This panel closes the cable box at the back of a robot's base and carries everything electrical that enters there. The box opens 196 × 152 mm, with six M5 threads round it: four on a 214 × 166 rectangle, two midway along the long sides.

Outside go two heavy-duty connectors. Each needs an 86 × 35 cut-out and four M4 screws at 103 × 32, and has locking levers 57 mm wide over all that a gloved hand must work. Inside go a 96 × 42 battery board on four press-in standoffs (4.2 mm holes, 87 × 33 apart), a 30 × 52 battery under a strap with two M4 screws 51.4 mm apart, and an M4 earth screw. The inside must be reachable by taking the panel off. Plugs are pushed and pulled by hand, in welding dust. 600 a year.

Everything hangs on one flat plate, so the battery and its board come out with it. Mild steel, 4.76 mm thick, gives M4 threads nearly seven turns in the plate itself. No nuts are needed behind, and hand forces on the plugs do not bend it.

At 232 × 184 mm it laps the opening by 18 mm at the sides and 16 above and below, enough for the six 5.5 mm screw holes. The connectors lie one above the other, 100 mm apart, which leaves 43 mm between their levers for a glove. The band between the cut-outs takes the board on one side and the battery on the other, all within the box's opening.

The laser cuts outline, cut-outs and panel screw holes. The threads and standoff holes are drilled in a jig. The plate is painted, with threads and earth point masked so that the earth lug meets bare steel.

The model, in build123d:

```python
"""Connector panel."""

from typing import NamedTuple
from build123d import *

PITCH = {3: 0.5, 4: 0.7, 5: 0.8, 6: 1, 8: 1.25, 10: 1.5, 12: 1.75}
CLEAR = {3: 3.4, 4: 4.5, 5: 5.5, 6: 6.6, 8: 9, 10: 11, 12: 13.5}
THIN = 1.21
PANEL_T = 4.76
PANEL = (232, 184)
INLET_HOLES = (103, 32)
INLET_CUT = (86, 35)
INLET_Z = (50, -50)
BOARD = (96, 42, 1.6)
BOARD_AT = (-42, 0)
PACK, PACK_AT, STRAP, EARTH_AT = (30, 52, 15), (54, 0), (14, 30), (76, 46)
Z = Vector(0, 0, 1)
CUT = Mode.SUBTRACT


def level(z):
    return Plane.XY.offset(z)


def spun(profile, plane=Plane.XY):
    """A profile of (radius, height) turned about the plane's normal."""
    return Solid.revolve(Face(Wire.make_polygon([(r, 0, z) for r, z in profile])), 360, Axis.Z).moved(plane.location)


def grid(length, width, at=(0, 0)):
    return [(at[0] + a * length / 2, at[1] + b * width / 2) for a, b in ((1, 1), (-1, 1), (-1, -1), (1, -1))]


def on(plane, points):
    return [plane.from_local_coords((*point, 0)) for point in points]


def facing(point, out):
    return Plane(point, z_dir=out)


class Holes(NamedTuple):
    """Like holes in a face that looks along `out`. A pitch makes them threads; seat is a counterbore (diameter, depth)."""
    at: list
    out: Vector
    d: float
    depth: float
    pitch: float = 0
    seat: tuple = None
    reamed: bool = False

    @property
    def drill(self):
        return round(self.d - self.pitch - (0.2 if self.d < 13 else 0.5) * self.reamed, 1)

    @property
    def drilled(self):
        return self.depth + (2 * self.pitch if self.pitch else 1 if self.reamed else 0)

    def seats(self, lift=0):
        """Where the screws' heads bear: `lift` above the face, or in the counterbores."""
        return [facing(p + self.out * (lift - (self.seat[1] if self.seat else 0)), self.out).location for p in self.at]

    def threads(self, depth=None):
        return [{"male": False, "d": self.d, "pitch": self.pitch, "from": tuple(p), "to": tuple(p - self.out * (depth or self.depth))} for p in self.at]

    def clearance(self, thickness, seat=None):
        """The holes of the part, so thick, that these threads hold."""
        return Holes([p + self.out * thickness for p in self.at], self.out, CLEAR[self.d], thickness + 1, seat=seat)

    def behind(self, thickness):
        """The same through holes, from the other side of a wall so thick."""
        return self._replace(at=[p - self.out * thickness for p in self.at], out=-self.out)

    def moved(self, place):
        return self._replace(at=[(place * Pos(p)).position for p in self.at], out=(place * Pos(self.out)).position - place.position)


def tapped(at, out, d, depth):
    return Holes(at, out, d, depth, PITCH[d])


def drill(*patterns, point=0.18):
    """Cuts hole patterns into the part that is being built."""
    for holes in patterns:
        r, core = holes.d / 2, holes.drill / 2
        top = [(0, 6), (holes.seat[0] / 2, 6), (holes.seat[0] / 2, -holes.seat[1]), (r, -holes.seat[1])] if holes.seat else [(0, 1), (r, 1)]
        step = [(core, -holes.depth), (core, -holes.drilled)] if core < r else []
        tool = spun([*top, (r, -holes.depth), *step, (0, -holes.drilled - 2 * point * core)])
        add([tool.moved(facing(p, holes.out).location) for p in holes.at], mode=CUT)


PANEL_SCREWS = tapped(on(level(0), [*grid(PANEL[0] - 18, PANEL[1] - 18), *((0, v * (PANEL[1] - 18) / 2) for v in (-1, 1))]), Z, 5, 10)
INLET_SCREWS = tapped(on(level(PANEL_T), [p for v in INLET_Z for p in grid(*INLET_HOLES, (0, v))]), Z, 4, PANEL_T + 2)
STRAP_SPAN = PACK[0] / 2 + 0.5 + THIN + STRAP[0] - 5
STRAP_SCREWS = tapped(on(level(0), [(PACK_AT[0] + way * STRAP_SPAN, PACK_AT[1]) for way in (-1, 1)]), -Z, 4, PANEL_T + 2)
EARTH_SCREW = tapped(on(level(0), [EARTH_AT]), -Z, 4, PANEL_T + 2)
BOARD_POINTS = grid(BOARD[0] - 9, BOARD[1] - 9)
STANDOFF_HOLES = Holes(on(level(PANEL_T), [(BOARD_AT[0] + u, BOARD_AT[1] + v) for u, v in BOARD_POINTS]), Z, 4.2, PANEL_T + 1)


def pierce(holes, d):
    """Round holes in the sketch that is being drawn."""
    with Locations(*((p.X, p.Y) for p in holes.at)):
        Circle(d / 2, mode=CUT)


def panel_blank():
    with BuildSketch() as blank:
        RectangleRounded(*PANEL, 8)
        with Locations(*((0, v) for v in INLET_Z)):
            RectangleRounded(*INLET_CUT, 2, mode=CUT)
        pierce(PANEL_SCREWS, CLEAR[5])
    return blank.face()


with BuildPart() as panel:
    extrude(panel_blank(), PANEL_T, Z)
    drill(INLET_SCREWS, STRAP_SCREWS, EARTH_SCREW, STANDOFF_HOLES)

result = panel.part
```
